A transfer switch has rockers ready for position contacts added on site. This part takes the contact shaft's turn to the fork that works them. Distances along the shaft are from the last pole's outer face.

- Shaft: steel hexagon, 10 mm across flats, ending at 10.9 mm. A bush flange stands at 11.5 mm.
- Motion: 45° to either side of off, at up to about 3,000°/s.
- Fork: glass-filled PBT, turning on a parallel axis 64 mm in front of the shaft. It lies from 4 to 8 mm and can slide 0.5 mm farther from the pole, and its slot is 6.6 mm wide. Its end sweeps to within 8.8 mm of the shaft's axis.
- The fork must swing 14° each way.
- Load: only the rockers and the small switches they press.
- Air: -25 to 70 °C, beside the arc chambers.
- Life: 8,000 cycles.
- Quantity: 3,000 a year.

The fork's swing sets the crank radius. A pin at 18 mm gives atan(18 sin 45° / (64 - 18 cos 45°)) = 14°.

The arm is 3.1 mm thick and fits between pole and fork, 0.5 mm short of the fork. From it the 6 mm pin passes through the fork and 1 mm beyond. The hub is 16 mm across. That clears the fork's end by 0.8 mm and leaves about 2 mm of wall at the hexagon's corners. The part fills 10.5 of the 11.5 mm between pole and bush, so it needs no fixing along the shaft. If it drifts the 0.6 mm to the bush, its arm touches the fork and pushes that 0.1 mm along, which the fork's 0.5 mm of play allows.

I mould it in PA6, which is tough enough for the sudden starts and slides on the PBT fork without grease. The V0 grade suits a place beside the arcs. A 2.5 mm core from the back hollows the pin to a wall of about 1.8 mm, close to the hub's, so it doesn't sink. Draft opens the hexagon bore from 10.1 to 10.3 mm.

The model, in build123d:

```python
"""Rocker crank. x runs along the shaft, with the last pole's outer face at x = 367.5.
The shaft's axis is y = z = 0, and the pin lies in front of it, toward -y."""

from build123d import *

DRAFT = 0.6  # degrees, on all mouldings
POLES_X = (187.5, 367.5)
HEX = 10
CRANK_R, CRANK_PIN, CRANK_X = 18, 6, (POLES_X[1] + 0.4, 378.4)
ROCKER_FORK_X = (371.5, 375.5)
SOCKET_FLATS = HEX + 0.1
SIDE = Plane((0, 0, 0), x_dir=(0, -1, 0), z_dir=(-1, 0, 0))
ADD, CUT = Mode.ADD, Mode.SUBTRACT


def discs(dia, *centres):
    with BuildSketch() as sketch:
        with Locations(*(centres or [(0, 0)])):
            Circle(dia / 2)
    return sketch.sketch


def slot(a, b, width):
    with BuildSketch() as sketch:
        SlotCenterPoint(((a[0] + b[0]) / 2, (a[1] + b[1]) / 2), b, width)
    return sketch.sketch


def hexagon(flats):
    with BuildSketch() as sketch:
        RegularPolygon(flats / 2, 6, major_radius=False)
    return sketch.sketch


def prism(plane, sketch, start, end, mode, draft):
    """Extrudes a sketch, or a list of them, between two offsets of the plane. With draft it narrows toward the end."""
    first, way, solids = plane.offset(start), plane.z_dir * (end - start), []
    for face in (f for one in (sketch if isinstance(sketch, list) else [sketch]) for f in one.faces()):
        solid = Solid.extrude(first * face, way)
        sides = [f for f in solid.faces() if abs(f.normal_at().dot(plane.z_dir)) < 0.5]
        solids.append(solid.draft(sides, Plane(first.origin, z_dir=way), draft) if draft else solid)
    add(solids, mode=mode)


def along_x(sketch, start, end, mode=ADD, draft=0):
    prism(SIDE, sketch, -start, -end, mode, draft)


start, face = CRANK_X[0], ROCKER_FORK_X[0] - 0.5
with BuildPart() as crank:
    along_x(slot((0, 0), (CRANK_R - 3, 0), HEX + 7), start, face, draft=DRAFT)
    along_x(discs(HEX + 6), face, CRANK_X[1], draft=DRAFT)
    along_x(discs(CRANK_PIN, (CRANK_R, 0)), face, ROCKER_FORK_X[1] + 1, draft=DRAFT)
    along_x(discs(CRANK_PIN - 3.5, (CRANK_R, 0)), start, ROCKER_FORK_X[1] - 1, CUT, DRAFT)
    along_x(hexagon(SOCKET_FLATS), *CRANK_X, CUT, -DRAFT)

result = crank.part
```
